This covers a plug-in controller board that learners handle all day. Datum: the board's top face, z 0; sizes in mm. The board spans x ±9 and y -12.3 to 11.7, and is 0.8 thick.

Clear these: a USB-C shell 8.94 wide, top at z 3.26, from y 6.5 out past the rear edge; an antenna 10 x 2.6, 2.8 high, centred at y -9.7; soldered pin ends 0.6 high at x 7.62 (y ±10.16) and x -7.62 (y -2.54 to 10.16), pitch 1.27.

A push button, top at z 1.6, sits at (-2.3, -5.9) and must work through a thin label on the cover. A lamp at (-4.9, 3.5) must show.

To fix it, the board offers a 1.6 hole at (-6.8, -5.9) for a 1.4 x 4 thread-forming screw from below, a 1.1 hole at (6.1, 9), and two front notches, 1.9 wide and 0.8 deep, at x ±6.3.

A thumb presses with 20 N to plug the module in. 20,000 a year.

The thumb load and the button pull opposite ways: the roof must be stiff, yet part of it must bend. PC-ABS is tough and springy enough for both, and injection moulding gives the detail in one shot.

The shell is 4.35 mm high with 1 mm walls. Three ribs and two side rails, 1.5 mm deep, stiffen the roof. Over the USB shell the roof thins to 0.92 mm, which leaves 0.17 mm clear.

A slot frees a leaf 8.5 mm long and 2.4 mm wide, with a post that ends 0.1 mm above the button. For 0.25 mm of travel it sees 3 x 2300 x 1 x 0.25 / (2 x 8.5²) = 12 MPa, far below yield. The slot opens to a 6 mm window round the tip, so the label can flex. A 1.8 mm hole lets the lamp shine through the thin label.

Two tabs enter the front notches and a 1 mm peg the rear hole, so one screw is enough. Flutes in the sides widen at the board, round the soldered pins; their feet lean 3 degrees, where the mould shuts.

The model, in build123d:

```python
"""Module cover."""

from build123d import *

BASE = (Align.CENTER, Align.CENTER, Align.MIN)
HANG = (Align.CENTER, Align.CENTER, Align.MAX)
DRAFT = 0.75  # degrees
SHUT_OFF = 3  # degrees: an edge along which the mould's halves shut on each other leans this much
LUG_R = 0.4
ROW_PITCH = 1.27
LONG_ROW, SHORT_ROW = 17, 11
ROW_END = (LONG_ROW - 1) * ROW_PITCH / 2  # both rows end here at the rear
MODULE_W, MODULE_L, MODULE_T, MODULE_R, MODULE_Y = 18, 24, 0.8, 1.2, -0.3
MODULE_FRONT, MODULE_REAR = MODULE_Y - MODULE_L / 2, MODULE_Y + MODULE_L / 2
COVER_H, COVER_T, FLUTE_W, FLUTE_DEPTH = 4.35, 1, 1.1, 1.4
FLUTE_FOOT_W, FLUTE_FOOT_H = 1.5, 1.6
COVER_TAB, COVER_TAB_X = (1.7, 0.7, 0.6), 6.3  # two tabs lie in notches of the board's front edge
REAR_GROOVE, REAR_GROOVES = (0.8, 0.4), [(6, 0), (-5.8, 2.6)]  # width and depth; x and lower end of each
COVER_SCREW = (-6.8, -5.9)
COVER_BOSS_D = 2.9
COVER_PILOT = 1.1
COVER_SCREW_L = 4
COVER_RIBS, COVER_RIB, COVER_RAIL = (-1.8, 0.8, 5.4), (1.1, 1.5), 1.6  # three ribs, and a rail behind each row of flutes, bear the thumb that plugs the module in
COVER_PEG, COVER_PEG_D = (6.1, 9), 1
BUTTON_AT, BUTTON_H, LAMP_AT = (-2.3, -5.9), 1.6, (-4.9, 3.5)
LEAF_L, LEAF_W, LEAF_SLOT, LEAF_GAP = 8.5, 2.4, 0.8, 0.1  # the leaf that works the button through the label
LEAF_WINDOW = 6  # the label spans this freely round the leaf's tip, and a fingertip dips in
USB = (8.94, 7.3, 3.16)
USB_Y = 13.8
BAY_W, BAY_DEPTH = USB[0] + 0.2, COVER_T + 0.1  # the socket's bay in the cover's rear wall
USB_ROOF = 0.92


def row_pins(count):
    """Where the pins of a module row lie along y, from the front."""
    return [ROW_END - ROW_PITCH * k for k in reversed(range(count))]


def cover_room():
    with BuildPart() as room:
        with BuildSketch():
            with Locations((0, MODULE_Y)):
                RectangleRounded(MODULE_W - 2 * COVER_T, MODULE_L - 2 * COVER_T, 0.5)
        extrude(amount=COVER_H - COVER_T, taper=DRAFT)
        fillet(room.edges().group_by(Axis.Z)[-1], 0.3)
        with BuildSketch(), Locations((0, MODULE_REAR - COVER_T)):  # the roof stands clear of the USB shell
            Rectangle(USB[0] - 0.6, MODULE_REAR - COVER_T - USB_Y + USB[1] + 0.3, align=(Align.CENTER, Align.MAX))
        extrude(amount=COVER_H - USB_ROOF, taper=DRAFT)
    return room.part


def flute_places():
    """Beside every second pin."""
    return [(side * MODULE_W / 2, y - 0.5) for side, count in ((1, LONG_ROW), (-1, SHORT_ROW)) for y in row_pins(count)[::2]]


def cover_notches():
    """The flutes, the bay of the USB socket, and the grooves beside it."""
    with BuildPart() as notches:
        with BuildSketch():
            with Locations(*flute_places()):
                SlotOverall(2 * FLUTE_DEPTH, FLUTE_W)
            with Locations((0, MODULE_REAR)):
                Rectangle(BAY_W, 2 * BAY_DEPTH)
        extrude(amount=COVER_H, taper=-DRAFT)
        for x, low in REAR_GROOVES:
            with BuildSketch(Plane.XY.offset(low)), Locations((x, MODULE_REAR)):
                Rectangle(REAR_GROOVE[0], 2 * REAR_GROOVE[1])
            extrude(amount=COVER_H - low, taper=-DRAFT)
    return notches.part


def flute_feet():
    """Each flute widens at the board, round the soldered pins."""
    with BuildPart() as feet:
        with BuildSketch(), Locations(*flute_places()):
            Rectangle(2 * FLUTE_DEPTH + 0.4, FLUTE_FOOT_W)
        extrude(amount=FLUTE_FOOT_H, taper=SHUT_OFF)
    return feet.part


roof = COVER_H - COVER_T
with BuildPart() as cover:
    with BuildSketch():
        with Locations((0, MODULE_Y)):
            RectangleRounded(MODULE_W, MODULE_L, MODULE_R)
    extrude(amount=COVER_H, taper=DRAFT)
    fillet(cover.edges().group_by(Axis.Z)[-1], 0.4)
    add(cover_room(), mode=Mode.SUBTRACT)
    with BuildSketch(Plane.XY.offset(roof)):
        with Locations(*[(0, y) for y in COVER_RIBS]):
            Rectangle(MODULE_W - 2 * COVER_T, COVER_RIB[0])
        rear = MODULE_REAR - COVER_T + 0.1
        for side, front in ((1, MODULE_FRONT + COVER_T - 0.1), (-1, COVER_SCREW[1])):
            with Locations((side * (MODULE_W - 2 * COVER_T - COVER_RAIL + 0.2) / 2, rear)):
                Rectangle(COVER_RAIL, rear - front, align=(Align.CENTER, Align.MAX))
    extrude(amount=-COVER_RIB[1], taper=1)
    with BuildSketch(Plane.XY.offset(roof)):  # screw boss and the post of the peg
        with Locations(COVER_SCREW):
            Circle(COVER_BOSS_D / 2)
        with Locations(COVER_PEG):
            Circle(COVER_PEG_D / 2 + 0.35)
    extrude(amount=-roof, taper=1)
    with Locations(COVER_PEG):
        Cylinder(COVER_PEG_D / 2, MODULE_T, align=HANG)
    chamfer(cover.edges().sort_by(Axis.Z)[0], 0.2)
    with Locations(COVER_SCREW):
        Cylinder(COVER_PILOT / 2, COVER_SCREW_L - MODULE_T + 0.5, align=BASE, mode=Mode.SUBTRACT)
    with BuildSketch() as tabs:
        with Locations((0, MODULE_FRONT + COVER_TAB[1] / 2)), GridLocations(2 * COVER_TAB_X, 0, 2, 1):
            Rectangle(*COVER_TAB[:2])
        fillet(tabs.vertices().group_by(Axis.Y)[-1], LUG_R)
    extrude(amount=-COVER_TAB[2])
    add(cover_notches(), mode=Mode.SUBTRACT)
    add(flute_feet(), mode=Mode.SUBTRACT)
    with BuildSketch(Plane.XY.offset(roof)):  # the slot round the leaf, and a window over the lamp
        with Locations(BUTTON_AT):
            Circle(LEAF_WINDOW / 2)
            Rectangle(LEAF_L, LEAF_W + 2 * LEAF_SLOT, align=(Align.MIN, Align.CENTER))
            Circle(LEAF_W / 2, mode=Mode.SUBTRACT)
            Rectangle(LEAF_L, LEAF_W, align=(Align.MIN, Align.CENTER), mode=Mode.SUBTRACT)
            with Locations((LEAF_L, 0)), GridLocations(0, LEAF_W + LEAF_SLOT, 1, 2):
                Circle(LEAF_SLOT / 2)
        with Locations(LAMP_AT):
            Circle(0.9)
    extrude(amount=COVER_T, mode=Mode.SUBTRACT)
    with Locations((*BUTTON_AT, roof)):
        Cylinder(0.6, roof - BUTTON_H - LEAF_GAP, align=HANG)

result = cover.part
```
